This is the upright frame of a hand-carried tool chest (back, ends and front corners), 510 mm wide and 222 mm deep outside, for damp and dusty vans, 20,000 a year. With heights from the bench, drawer fronts 478 mm wide slide out between the front corners up to 187 mm, a 61 mm front panel laps behind those corners above 191 mm, and a lid 511 mm wide shuts down to 252 mm and must keep dust out. A 480 mm hinge leaf lies flat on the back on six 3.2 mm blind rivets, 90 mm apart about the centre at 244.4 mm, and brings in about 190 N when the chest is carried; a lock cover inside takes two more, 25 mm apart at 218.2 mm.

One sheet of 0.6 mm DC01, wrapped round the back, both ends and two front posts, needs no corner welds. The posts are 12 mm wide. That leaves a 486 mm opening, 4 mm clear of the drawer fronts on each side.

Along the ends the top edge steps in by 4.8 mm as a ledge, then up 6.5 mm to a hemmed edge that stands inside the lid against dust. The rims stop 7 mm short of the corners, clear of the corner folds. The back has no rim, as the hinge runs along nearly all of it. But it leaves (510 - 480) / 2 = 15 mm at each end, where a gap of nearly 4 mm between the back's edge and the lid would let dust straight in. So the lid's designer is asked for a pad of soft closed-cell foam at each end of the hinge, 15 mm along the back, 11 mm thick and 10 mm high, glued inside the lid's rear skirt after coating. Over the 8 mm next to the hinge it is cut down to 4 mm thick, as the tail of the folding lid stay swings past 4.6 mm from the skirt and would strike a full block. That still spans the 3.4 mm from skirt to back and the back's 0.6 mm edge. With the lid shut, the pad reaches down to 249.8 mm, 1 mm below the back's edge, which presses into it, and its thick part reaches forward to the end of the rim. Each hinge rivet takes about 190 / 6 = 32 N, which is 17 MPa of bearing pressure in the sheet.

A die pierces the 3.4 mm holes and forms the rims, whose step is too narrow for a press brake. The brake then folds posts and corners. Powder coat follows welding.

The model, in CadQuery:

```python
"""Shell."""

import cadquery as cq

WIDTH, DEPTH, CASE_H = 510, 222, 252
T = 0.6  # sheet of the case
BEND = 2 * T  # outside radius of a fold
SIDE, BACK, FOLD_Z = WIDTH / 2, DEPTH / 2, CASE_H - BEND
POST = 12
OPENING_H = 191
FOOT = 1.5  # the bottom stands this far below the shell
HEM = 3
LEDGE, UPSTAND = 3, 5  # the rim steps in under the lid
TRAY_Z = OPENING_H + T
BLIND_HOLE = 3.4
HINGE_Z = CASE_H - 0.5
HINGE_RIVETS, LEAF_HOLE = [90 * k - 225 for k in range(6)], 7.1  # x; from the pin
COVER_H = 52
COVER_Z, GUIDE_RIVETS = TRAY_Z + T + COVER_H / 2, (-12.5, 12.5)

height = FOLD_Z - FOOT

# Back, sides and front posts, folded from one sheet
base = cq.Workplane("XY", origin=(0, 0, FOOT))
inside = base.rect(WIDTH - 2 * T, DEPTH - 2 * T).extrude(height).edges("|Z").fillet(BEND - T)
opening = base.center(0, -BACK).rect(WIDTH - 2 * POST, 2 * BEND).extrude(height)
rivet_holes = (
    cq.Workplane("XZ", origin=(0, BACK, 0))
    .pushPoints([(x, HINGE_Z - LEAF_HOLE) for x in HINGE_RIVETS] + [(x, COVER_Z) for x in GUIDE_RIVETS])
    .circle(BLIND_HOLE / 2)
    .extrude(T)
)
shell = (
    base.rect(WIDTH, DEPTH)
    .extrude(height)
    .edges("|Z")
    .fillet(BEND)
    .cut(inside)
    .cut(opening)
    .cut(rivet_holes)
)

# Ledge and hemmed upstand under each end of the lid, which clears the ledge by 0.8 mm
rim = (
    cq.Workplane("XZ")
    .moveTo(SIDE, FOLD_Z - BEND)
    .vLine(BEND)
    .tangentArcPoint((-BEND, BEND))
    .hLine(-LEDGE)
    .tangentArcPoint((-T, T))
    .vLine(UPSTAND)
    .tangentArcPoint((-3 * T, 0))
    .vLine(-HEM)
    .hLine(T)
    .vLine(HEM)
    .tangentArcPoint((T, 0))
    .vLine(-UPSTAND)
    .tangentArcPoint((BEND, -BEND))
    .hLine(LEDGE)
    .tangentArcPoint((T, -T))
    .vLine(-BEND)
    .close()
    .extrude((DEPTH - 14) / 2, both=True)
)

# Ledge on top of a front post
post_ledge = (
    cq.Workplane("YZ", origin=(SIDE - POST, 0, 0))
    .moveTo(-BACK, FOLD_Z - BEND)
    .vLine(BEND)
    .tangentArcPoint((BEND, BEND))
    .hLine(LEDGE)
    .vLine(-T)
    .hLine(-LEDGE)
    .tangentArcPoint((-T, -T))
    .vLine(-BEND)
    .close()
    .extrude(8)
)

for flange in (rim, post_ledge):
    shell = shell.union(flange).union(flange.mirror("YZ"))

result = shell
```
